A hydraulic grab swings on two pins at the ends of a fork's top rail, and each pin is held by a pair of these pieces, 27 mm apart. Take the pin's axis as datum. The rail is a box whose front face is 41 mm behind it and whose top is 34 mm above it, with a 15 mm radius between them; its bottom plate begins 38 mm below the axis. The pin is 24.75 mm thick. Between the pair turns a hub 22 mm long and 44 mm in diameter, with a 35 mm shim on each side. At full ram pressure each piece is pulled forward with about 12 kN, many thousand times. The shop welds by hand and cannot bore the finished frame. It needs 1,200 pieces a year.

The pull is forward, away from the rail. A piece welded only to the front face would load that seam in plain tension, so this one also reaches over the corner onto the rail's top, where the weld works in shear. It is 10 mm S355, laser-cut.

- The seat follows the rail's corner radius, runs down the front to the level of the bottom plate, and back along the top to 39 mm behind the front face.
- A crown of 50 mm radius rises 17 mm above the rail, so the plate does not thin out at the corner.
- Round the pin the radius is 33 mm. The two sides of the hole leave 2 × 20.5 × 10 = 410 mm², or 29 MPa at 12 kN.

The hole is cut small and reamed to 25 mm before welding, because it cannot be bored later. The 0.25 mm of play takes up the pull of the welds.

The part in FreeCAD (millimetres):

```python
"""Hinge lug."""

import FreeCAD as App
import Part
from FreeCAD import Vector
from math import acos, atan2, cos, degrees, dist, radians, sin

SHEET = 5
LUG_T = 10
BEND_R = 10
TOP, RAIL_FRONT = 558, 236
RAIL_H = 80  # return flange, closed to a box by the rail plate
RAIL_LAND = 8  # the return flange passes the rail plate by this
RAIL_LOW = TOP - RAIL_H
RAIL_PLATE_Z = RAIL_LOW + RAIL_LAND
HINGE = (277, 524)
PIN = 25
HINGE_LUG_R = 33
HINGE_LUG_FOOT = 197
CROWN_H = 17
CROWN_R = 50


def polar(origin, length, angle):
    return origin[0] + length * cos(radians(angle)), origin[1] + length * sin(radians(angle))


def wrap(*circles):
    """The outline of a band drawn anticlockwise round circles (x, y, r); r = 0 is a corner."""
    spans = []
    for (*a, ra), (*b, rb) in zip(circles, circles[1:] + circles[:1]):
        normal = degrees(atan2(b[1] - a[1], b[0] - a[0]) - acos((ra - rb) / dist(a, b)))
        spans.append((polar(a, ra, normal), polar(b, rb, normal), normal))
    edges = []
    for (*centre, r), before, (start, end, normal) in zip(circles, spans[-1:] + spans, spans):
        if r:
            middle = before[2] + (normal - before[2]) % 360 / 2
            arc = Part.Arc(Vector(*before[1], 0), Vector(*polar(centre, r, middle), 0), Vector(*start, 0))
            edges.append(arc.toShape())
        edges.append(Part.LineSegment(Vector(*start, 0), Vector(*end, 0)).toShape())
    return Part.Wire(edges)


def make_lug(outline, pin):
    """A lug that sits over the rail's front corner; its origin is the pin."""
    rail = Part.makeBox(RAIL_FRONT, TOP, 2 * LUG_T, Vector(0, 0, -LUG_T))
    upright = [e for e in rail.Edges if abs(e.Vertexes[0].Z - e.Vertexes[1].Z) > LUG_T]
    rail = rail.makeFillet(BEND_R + SHEET, upright)
    lug = Part.Face(outline).extrude(Vector(0, 0, LUG_T)).translated(Vector(0, 0, -LUG_T / 2))
    bore = Part.makeCylinder(PIN / 2, 2 * LUG_T, Vector(*pin, -LUG_T))
    return lug.cut(bore).cut(rail).translated(Vector(-pin[0], -pin[1], 0))


crown = (RAIL_FRONT, TOP + CROWN_H - CROWN_R, CROWN_R)

result = make_lug(wrap((HINGE_LUG_FOOT, TOP, 0), (RAIL_FRONT, RAIL_PLATE_Z, 0), (*HINGE, HINGE_LUG_R), crown), HINGE)
Part.show(result)
```
